An energy chain loops behind a moving carriage; its moving end hangs from this bracket. Datum: midway between two M3 threads in the carriage's rear face, with x to the right, y back from that face and z up.

Requirements:
- Carriage threads at x = ±8, z = 0.
- The chain's end bracket is pressed up against a seat at z = 20. It covers x = 0 to 12, y = 4 to 26, and has two M3 bolts at x = 6, y = 9.5 and 20.5, with nuts on top.
- The leads leave the chain toward -x and are tied down at x = -9, y = 15 with a push-in tie for a 4.8 mm hole in 2 mm sheet.
- A motor plate above leaves room up to z = 33.
- Chain and leads weigh and pull 5 N at most, reversing with every move.
- Indoor laboratory air. 250 pieces a year.

A single angle does this: one leg on the carriage, one over the chain. I cut it from 2 mm aluminium 5052-H32 by laser, fold it once and anodise it. The tie's arrowhead also asks for 2 mm.

The chain hangs inside the fold. The inner bend radius is 2 mm and ends at y = 4, just where the chain's bracket begins, so the bracket lies flat. The shelf runs back to y = 26, level with the bracket's edge. It is 30 mm wide, enough for the bolts and the tie side by side.

Load hardly matters: 5 N at 15 mm gives 75 N mm, and on a 30 x 2 mm section that is under 4 MPa. The shelf's top is at z = 22, so the bolts' ends and nuts stay below the motor plate. All screw holes are 3.4 mm, and the upright leg ends 6 mm below its screws.

CAD program (CadQuery, mm):

```python
"""Chain shelf. The brief's datum lies at x = 13, y = 51, z = -54 here; the axes point the same way."""

import cadquery as cq

SIDES = (-1, 1)
CLEAR = {3: 3.4, 4: 4.5, 5: 5.5, 6: 6.6}
HOUSING_BOTTOM = -109
COVER_T = 2
CHASSIS_T = 2
CHASSIS_FLOOR = HOUSING_BOTTOM + COVER_T
CHAIN_Y = 66
CHAIN_SCREW_PITCH = 11
CHAIN_W = 22
CHAIN_H = 15
CHAIN_R = 28
CHAIN_EYE = CHAIN_H / 2
TIE_HOLE = 4.8
CHAIN_TIE = -15
CARRIAGE_REAR = 51
SHELF_X, SHELF_Z, SHELF_T, SHELF_W, HANGER_X = 13, CHASSIS_FLOOR + CHASSIS_T + 2 * (CHAIN_EYE + CHAIN_R), 2, 30, 19  # the chain's moving end hangs under a shelf
SHELF_SCREWS, SHELF_SCREW_Z = [SHELF_X + i * 8 for i in SIDES], -54

top = SHELF_Z + SHELF_T
end = CHAIN_Y + CHAIN_W / 2
bottom = SHELF_SCREW_Z - 6

shelf = (
    cq.Workplane("YZ", origin=(SHELF_X, 0, 0))
    .polyline([
        (end, top),
        (CARRIAGE_REAR, top),
        (CARRIAGE_REAR, bottom),
        (CARRIAGE_REAR + SHELF_T, bottom),
        (CARRIAGE_REAR + SHELF_T, SHELF_Z),
        (end, SHELF_Z),
    ])
    .close()
    .extrude(SHELF_W / 2, both=True)
)
shelf = shelf.edges(cq.selectors.NearestToPointSelector((SHELF_X, CARRIAGE_REAR + SHELF_T, SHELF_Z))).fillet(SHELF_T)
shelf = shelf.edges(cq.selectors.NearestToPointSelector((SHELF_X, CARRIAGE_REAR, top))).fillet(2 * SHELF_T)

shelf = (
    shelf.faces(">Z").workplane(origin=(0, 0, top))
    .pushPoints([(HANGER_X, CHAIN_Y + i * CHAIN_SCREW_PITCH / 2) for i in SIDES])
    .hole(CLEAR[3], SHELF_T)
)
shelf = (
    shelf.faces(">Z").workplane(origin=(0, 0, top))
    .pushPoints([(HANGER_X + CHAIN_TIE, CHAIN_Y)])
    .hole(TIE_HOLE, SHELF_T)
)
shelf = (
    shelf.faces("<Y").workplane(origin=(0, CARRIAGE_REAR, 0))
    .pushPoints([(x, SHELF_SCREW_Z) for x in SHELF_SCREWS])
    .hole(CLEAR[3], SHELF_T)
)

result = shelf
```
